- Closes the rear of the air-valve room in a paint spray gun, backs the valve's spring and stops the valve stem.
- Datum: rear face of the valve boss; distances run back from it.
- Boss: thread M12 x 1, 9.5 mm deep, with a counterbore 12.4 mm across and 2.2 mm deep at the mouth.
- Seal: bought O-ring, 10 mm bore, 1.5 mm cord.
- Spring: 7 mm outside, front end 19 mm ahead of the datum; needs to be 28.5 mm long when the valve is shut.
- Stem: 2.5 mm, its tail 1 mm behind the datum when shut; must stop after 8.5 mm.
- Loads: air at 3.5 bar; up to 170 N from the stem.
- Removed with a spanner for service. 50,000 a year.

Spring and stem ask for the same floor: 28.5 mm from the spring's front end and 8.5 mm behind the stem's tail both fall 9.5 mm behind the boss. One flat-bottomed pocket, 7.5 mm across, serves both and guides the 7 mm spring.

The pocket is longer than a spanner needs, so the 14 mm hexagon is only 4.5 mm high and a round 10.6 mm end carries on to 12 mm. That leaves 2.5 mm of brass behind the floor for the stem's 170 N. The piece is turned from hexagon bar and nickel plated.

The O-ring sits on a 10 mm neck, 2 mm long, between head and thread. In the 12.4 mm counterbore it has 1.2 mm for a 1.5 mm cord, a 20% squeeze, and the hexagon can still tighten flat on the boss. The neck also serves as thread relief, with 1.25 mm of wall over the pocket. Air pushes with about 42 N and the stem with up to 170 N, together 212 N, which 5 mm of M12 thread hardly notices.

CAD program (FreeCAD, mm):

```python
"""Valve plug."""

import math
import FreeCAD as App
import Part
from FreeCAD import Vector

M12 = (12, 1)  # diameter, pitch
RELIEF = 2
HEX = 14


def turned(profile):
    """A solid about z inside a profile of (diameter, z)."""
    points = [(0, profile[0][1])] + [(d / 2, z) for d, z in profile] + [(0, profile[-1][1])]
    wire = Part.makePolygon([Vector(0, r, z) for r, z in points + points[:1]])
    return Part.Face(wire).revolve(Vector(0, 0, 0), Vector(0, 0, 1), 360)


def rod(d, start, end, edge=0.3):
    """Profile of a chamfered cylinder."""
    return [(d - 2 * edge, start), (d, start + edge), (d, end - edge), (d - 2 * edge, end)]


def stud(thread, shoulder, tip, neck=None, relief=RELIEF):
    """Profile of a male thread with its relief and chamfer, in rising z."""
    d, pitch = thread
    way, neck = (1 if tip > shoulder else -1), neck or d - 1.5 * pitch
    start, edge = shoulder + way * max(relief, 1.5 * pitch), 0.7 * pitch
    return [(neck, shoulder), (neck, start), (d, start), (d, tip - way * edge), (d - 2 * edge, tip)][::way]


def nut(flats, start, end):
    """Profile over the chamfered corners of a hexagon."""
    edge = 0.05 * flats
    return [(flats - 0.2, start), (1.16 * flats, start + edge), (1.16 * flats, end - edge), (flats - 0.2, end)]


PLUG_POCKET = 9.5
VALVE_PLUG = stud(M12, 0, -8, neck=10) + [(15.4, 0)] + nut(HEX, 0, 4.5)[1:] + [(10.6, 4.5), *rod(10.6, 0, 12, 0.5)[2:]]
PLUG_BORE = [(7.5, VALVE_PLUG[0][1]), (7.5, PLUG_POCKET)]

radius = HEX / math.cos(math.pi / 6) / 2
corners = [Vector(radius * math.cos(i * math.pi / 3), radius * math.sin(i * math.pi / 3), -50) for i in range(6)]
hexagon = Part.Face(Part.makePolygon(corners + corners[:1])).extrude(Vector(0, 0, 100))

result = turned(VALVE_PLUG).cut(turned(PLUG_BORE)).common(hexagon)
Part.show(result)
```
